This is the top body half of a small outdoor drone. It carries the lid and holds the battery down. Sizes in mm, z from the floor, origin on the centre line.
- Lower half: seam z 71; hub R38, diagonal arms 15 wide, R12.7 pods 110.3 out. 2 mm thread-forming screws from below at (±16.2, ±27.4) and from above, 8.8 either side of pod centres.
- Battery: 35 × 42, R10, centred x −3.5; barbs hook under z 79.5 at x 1, y ±23.5, 15 wide.
- Ring board: R36.1, underside z 81.8; 2 mm thread-forming screws at (19.5, ±17), (−27.3, 0). Its wires to each arm drop 32.3 out, its harness at x 25.6.
- Speed controllers: one in each arm, 55 × 12 × 0.8, centred 69.5 out, top z 70.8; held down from above.
- Lid: rim z 84; 2 mm pin along y at x 43.5; knuckles outside y ±4.6; heels stop at x 40.8; spring and ribbon, each up to 5.1 wide, between.
- Lid latch: 8 × 7 button, −x side, from z 71.1; spring bears at x −24, z 74.8.
- Heat sinks: 24 wide at ±y, need open air.
- Guard: caps each pod at z 78.5, central 2 mm thread-forming screw.
- Thrust 2.2 N a pod. Yearly: 70,000.

The battery barbs and the ring board set two levels, so the hub gets a 1.2 mm deck with its underside at z 79.5 and a ledge above it at z 81.8. The deck is cut through for the pack, its grips and the wires.

PA6-GF30, injection moulded and parted at the seam, gives shell, bosses and hinge in one piece. The arms are inverted channels with 1.2 mm walls, which close the lower half's troughs.

The hinge lug is 8.6 mm wide, to fit between the knuckles. A 5.8 mm slot through it takes the spring and passes the ribbon, so the wires need no second opening. The pin's hole lies across the draw and needs two slides.

Windows 25 mm wide open the hub's wall at both heat sinks. Each pod has two sunk wells for its screws and a central boss for the guard's. A post behind the button takes the latch spring's push.

CAD program (CadQuery, mm):

```python
"""Upper frame."""

import math
import cadquery as cq

MOTOR_AT = 78  # x and y of each rotor axis
ARM_ANGLES = (-45, 45, 135, 225)
ARM_L = MOTOR_AT * math.sqrt(2)
SEAM_Z, RIM_Z = 71, 84
HUB_R, HUB_WALL, WALL, DRAFT = 38, 1.4, 1.2, 1
ARM_W = 15
ARM_TOP = 76.5
ARM_SHOULDER = 3.5
ARM_BLEND = 3
POD_R = 12.7
POD_TOP = 78.5
DECK_Z = 79.5  # underside of the upper deck
SPINE_X, SPINE_W, SPINE_TOP = 40.8, 16, 80.6
BOSS_D, PILOT_D, CLEAR_D, HEAD_ROOM_D = 4.2, 1.6, 2.3, 4.4  # for 2 mm thread-forming screws
HUB_SCREWS = [(x, y) for x in (-16.2, 16.2) for y in (-27.4, 27.4)]
HUB_SCREW_Z, HUB_BOSS_Z = 68.6, 70
POD_SCREW_AT, POD_SCREW_Z = 8.8, 72.3  # under the guard's caps
WINDOW_W = 25  # a heat sink's fins stand in it
WIRE_R = 32.3  # where each arm's supply wires leave the ring board
PACK_X, PACK_L, PACK_W, PACK_R, PACK_PLAY, PACK_DRAFT = -3.5, 35, 42, 10, 0.3, 0.5
WELL_WALL = 1.1
SINK_Y = 29
HINGE_X = 43.5
HINGE_D = 2
PIN_L = 16
KNUCKLE_R = 2.7
LUG_W = 8.6
HOOD_X = 30
HOOD_TOP = 92.5
HOOD_GAP = 5.8
LEAD_X = 33.2
COIL_WIRE = 0.6
COIL_R = 2.4
BUTTON_W = 8
BUTTON_H = 7
LATCH_X = -33.9
LATCH_T = 1.2
LATCH_TRAVEL = 1.3
LATCH_Z = SEAM_Z + 0.1
LATCH_RAIL_Y = 2.4
SPRING_TO = -24
WELL_BACK = PACK_X - PACK_L / 2 - PACK_PLAY - WELL_WALL
GRIP_X = 1
GRIP_W = 15
TONGUE_Y = 23.5
PLUG_X = 19.5
PLUG_L = 26
RING_R = 36.1
RING_Z = 81.8
RING_SCREWS, RING_BOSS_Z = [(19.5, -17), (19.5, 17), (-27.3, 0)], DECK_Z - 2.9
ESC_AT, ESC_L, ESC_W, ESC_T, ESC_Z = 69.5, 55, 12, 0.8, 70  # one speed controller in each arm


def outline(points, plane, origin=(0, 0, 0)):
    """Lines through (u, v) points; a third number rounds that corner."""
    spots = [cq.Vector(p[0], p[1], 0) for p in points]
    wire = cq.Workplane(plane, origin=origin)
    for k, (p, here) in enumerate(zip(points, spots)):
        start = here
        if len(p) == 3:
            back = (spots[k - 1] - here).normalized()
            on = (spots[(k + 1) % len(spots)] - here).normalized()
            half = math.acos(back.dot(on)) / 2
            start = here + back * (p[2] / math.tan(half))
            middle = here + (back + on).normalized() * (p[2] / math.sin(half) - p[2])
            end = here + on * (p[2] / math.tan(half))
        wire = wire.lineTo(start.x, start.y) if k else wire.moveTo(start.x, start.y)
        if len(p) == 3:
            wire = wire.threePointArc((middle.x, middle.y), (end.x, end.y))
    return wire.close()


def lean(height, angle=DRAFT):
    return abs(height) * math.tan(math.radians(angle))


def turned(points):
    """An (r, z) outline turned about z."""
    return outline(points, "XZ").revolve(360, (0, 0, 0), (0, 1, 0))


def across(points, y0, y1):
    """An (x, z) outline drawn out from y0 to y1."""
    return outline(points, "XZ", (0, y0, 0)).extrude(y0 - y1)


def along(points, x0, x1):
    """A (y, z) outline drawn out from x0 to x1."""
    return outline(points, "YZ", (x0, 0, 0)).extrude(x1 - x0)


def pins(d, root, tip, spots=((0, 0),), draft=0.5):
    """Bosses or core pins along z, d across at their tips."""
    return cq.Workplane().newObject([
        cq.Solid.makeCone(d / 2 + lean(tip - root, draft), d / 2, abs(tip - root),
                          cq.Vector(x, y, root), cq.Vector(0, 0, tip - root))
        for x, y in spots
    ])


def rib(x0, x1, y0, y1, root, tip, draft=0.5, r=0):
    """A block along z with these sizes at its root, narrowing to its tip; r rounds its corners."""
    section = cq.Sketch().rect(x1 - x0, y1 - y0)
    if r:
        section = section.vertices().fillet(r).reset()
    plane = cq.Plane(((x0 + x1) / 2, (y0 + y1) / 2, root), (1, 0, 0), (0, 0, tip - root))
    return cq.Workplane(plane).placeSketch(section).extrude(abs(tip - root), taper=draft)


def rounded(x, long, wide, r, root, tip, draft=0.5, grow=0):
    """A rib centred on (x, 0), grown all round."""
    return rib(x - long / 2 - grow, x + long / 2 + grow, -wide / 2 - grow, wide / 2 + grow, root, tip, draft, r + grow)


def around(shape):
    """Shapes drawn along +x, placed on all four arms."""
    return cq.Workplane().newObject(
        [s.moved(cq.Location((0, 0, 0), (0, 0, 1), a)) for s in shape.vals() for a in ARM_ANGLES])


def at_pods(shape):
    """Shapes drawn about a rotor axis, +x pointing outward, placed on all four."""
    return around(shape.translate((ARM_L, 0, 0)))


def both_sides(shape):
    return cq.Workplane().newObject(shape.vals() + shape.mirror("XZ").vals())


def arm_section(arm_z, corner, wall):
    half = ARM_W / 2 - wall
    narrow = half - lean(arm_z - SEAM_Z, 2)
    return [(-half, SEAM_Z), (half, SEAM_Z), (narrow, arm_z, corner - wall), (-narrow, arm_z, corner - wall)]


def at_hub_wall(edge):
    """Whether an edge is one where an arm's sides or top meet the hub."""
    p = edge.positionAt(0.5)
    return abs(math.hypot(p.x, p.y) - HUB_R) < 0.3 and SEAM_Z + 0.1 < p.z < ARM_TOP + 0.1


def airframe(hub_z, arm_z, pod_z, corner, wall=0):
    """Hub, arms and pods from the seam to these heights; with a wall, the room inside them."""
    hub_r, pod_r = HUB_R - wall * HUB_WALL / WALL, POD_R - wall
    body = turned([(0, SEAM_Z), (hub_r, SEAM_Z), (hub_r - lean(hub_z - SEAM_Z), hub_z, 0.4), (0, hub_z)])
    body = body.rotate((0, 0, 0), (0, 0, 1), 180)
    body = body.union(around(along(arm_section(arm_z, corner, wall), 0, ARM_L)))
    if not wall:
        body = body.edges().filter(at_hub_wall).fillet(ARM_BLEND)
    pod = turned([(0, SEAM_Z), (pod_r, SEAM_Z), (pod_r - lean(pod_z - SEAM_Z, 2), pod_z, 0.4), (0, pod_z)])
    spine = rib(HUB_R - 6, SPINE_X + lean(SPINE_TOP - SEAM_Z, 0.5) - wall, -SPINE_W / 2 + wall, SPINE_W / 2 - wall,
                SEAM_Z, SPINE_TOP - wall * 1.25, r=1)
    return body.union(at_pods(pod)).union(spine)


def esc_corners(start, end, root, corner, tip):
    """Ribs on the arms' walls at the four corners of each speed controller, from start to end outside its ends."""
    within = along(arm_section(root - WALL / 2, corner, WALL / 2), 0, ARM_L)
    ribs = []
    for s in (-1, 1):
        x0, x1 = sorted((ESC_AT + s * (ESC_L / 2 + start), ESC_AT + s * (ESC_L / 2 + end)))
        ribs += rib(x0, x1, ESC_W / 2 - 1.1, ARM_W / 2, root, tip).intersect(within).vals()
    return around(both_sides(cq.Workplane().newObject(ribs)))


deck_top, inside = DECK_Z + WALL, HUB_R - HUB_WALL
frame = airframe(RIM_Z, ARM_TOP, POD_TOP, ARM_SHOULDER)
frame = frame.cut(airframe(DECK_Z, ARM_TOP - WALL, POD_TOP - WALL, ARM_SHOULDER, WALL))

# Seat of the ring board
frame = (
    frame.cut(turned([(0, deck_top), (RING_R - 0.8, deck_top), (RING_R - 0.7, RING_Z), (inside - 0.2, RING_Z),
                      (inside - 0.1, RIM_Z + 1), (0, RIM_Z + 1)]))
    .union(pins(BOSS_D, RING_Z, RING_BOSS_Z, RING_SCREWS))
    .cut(pins(PILOT_D, RING_Z + 1, RING_BOSS_Z, RING_SCREWS))
)

# Openings in the deck: pack, its latches, wires, harness
frame = (
    frame.cut(rounded(PACK_X, PACK_L, PACK_W, PACK_R, deck_top + 1, DECK_Z - 1, PACK_DRAFT,
                      PACK_PLAY + lean(deck_top + 1 - DECK_Z, PACK_DRAFT)))
    .cut(rounded(GRIP_X, GRIP_W + 1, 2 * TONGUE_Y + 0.4, 0.5, deck_top + 1, DECK_Z - 1))
    .cut(around(rounded(WIRE_R, 4.4, 10.5, 1.5, deck_top + 1, DECK_Z - 1)))
    .cut(rib(PLUG_X - 2.4, HOOD_X - 1.2, -PLUG_L / 2 - 0.4, PLUG_L / 2 + 0.4, deck_top + 1, DECK_Z - 1, r=1))
)

# Windows of the heat sinks
frame = frame.cut(both_sides(rib(-WINDOW_W / 2, WINDOW_W / 2, SINK_Y, HUB_R + 2, SEAM_Z - 1, DECK_Z, 1)))

# Hinge lug, with the hood that guides the lid's ribbon; the slot through it passes the ribbon's plug and takes the lid's spring
lug = across([(HOOD_X, DECK_Z + 0.3), (HINGE_X - 3, DECK_Z + 0.3), (HINGE_X + KNUCKLE_R, RIM_Z - KNUCKLE_R, 2),
              (HINGE_X + KNUCKLE_R, RIM_Z + KNUCKLE_R, 2.4), (HUB_R + 2, RIM_Z + KNUCKLE_R), (HUB_R + 0.5, HOOD_TOP, 1),
              (HOOD_X + 4, HOOD_TOP, 2), (HOOD_X, RIM_Z + 3, 2)], -LUG_W / 2, LUG_W / 2)
frame = frame.union(lug.intersect(
    rib(HOOD_X - 2, HINGE_X + 5, -LUG_W / 2 + 0.01, LUG_W / 2 - 0.01, DECK_Z, HOOD_TOP + 1)))
for x0, x1, floor in ((LEAD_X, HINGE_X, RIM_Z - COIL_R - COIL_WIRE / 2), (LEAD_X - 2, LEAD_X + 5.5, DECK_Z - 1), (SPINE_X + 0.2, HINGE_X + 5, DECK_Z - 1)):
    frame = frame.cut(rib(x0, x1, -HOOD_GAP / 2, HOOD_GAP / 2, HOOD_TOP + 1, floor, 0.5, 0.3))
frame = frame.cut(
    cq.Workplane("XZ", origin=(HINGE_X, 0, RIM_Z)).circle(HINGE_D / 2).extrude(PIN_L / 2, both=True))

# Guide of the lid latch
frame = (
    frame.union(rib(-HUB_R + 1, LATCH_X, -BUTTON_W / 2 - 1.4, BUTTON_W / 2 + 1.4, DECK_Z + 0.3, SEAM_Z, 0))
    .cut(along([(-BUTTON_W / 2 - 0.3, SEAM_Z - 1), (BUTTON_W / 2 + 0.3, SEAM_Z - 1),
                (BUTTON_W / 2 + 0.15, LATCH_Z + BUTTON_H + 0.15, 1.6),
                (-BUTTON_W / 2 - 0.15, LATCH_Z + BUTTON_H + 0.15, 1.6)], -HUB_R - 1, LATCH_X + 1))
    .cut(rib(LATCH_X - 1.35, LATCH_X + LATCH_T + LATCH_TRAVEL + 0.3, -2.3, 2.3, deck_top + 2, SEAM_Z + 5))
)

# Seat of the latch's spring, with a lead-in; the latch's rails run on both sides of it
frame = frame.union(across(
    [(SPRING_TO - 0.03, DECK_Z + 0.3), (WELL_BACK - 0.3, DECK_Z + 0.3), (WELL_BACK - 0.35, SEAM_Z + 1.2),
     (SPRING_TO + 0.6, SEAM_Z + 1.2), (SPRING_TO + 0.02, SEAM_Z + 2)],
    0.15 - LATCH_RAIL_Y, LATCH_RAIL_Y - 0.15))

# Bosses for the lower frame's screws, and ribs that hold the speed controllers down
frame = (
    frame.union(pins(BOSS_D, DECK_Z + 0.3, HUB_BOSS_Z, HUB_SCREWS))
    .cut(pins(PILOT_D, HUB_BOSS_Z - 1, HUB_SCREW_Z + 9, HUB_SCREWS))
    .union(esc_corners(-9, -7.5, ARM_TOP, ARM_SHOULDER, ESC_Z + ESC_T + 0.15))
)

# Pods: wells for two screws, and the boss that takes the guard's screw
wells = [(0, -POD_SCREW_AT), (0, POD_SCREW_AT)]
frame = frame.union(at_pods(
    pins(HEAD_ROOM_D + 1.9, POD_TOP - 0.6, SEAM_Z, wells)
    .add(pins(BOSS_D, POD_TOP - 1, SEAM_Z + 0.6))
    .add(pins(9, POD_TOP - 1, POD_TOP - 1.8))
))
frame = frame.cut(at_pods(
    pins(HEAD_ROOM_D, POD_TOP + 1, POD_SCREW_Z, wells)
    .add(pins(CLEAR_D, POD_TOP, SEAM_Z - 1, wells))
    .add(pins(6.8, POD_TOP + 1, POD_TOP - 0.6))
    .add(pins(PILOT_D, POD_TOP, SEAM_Z + 1.5))
))

result = frame
```
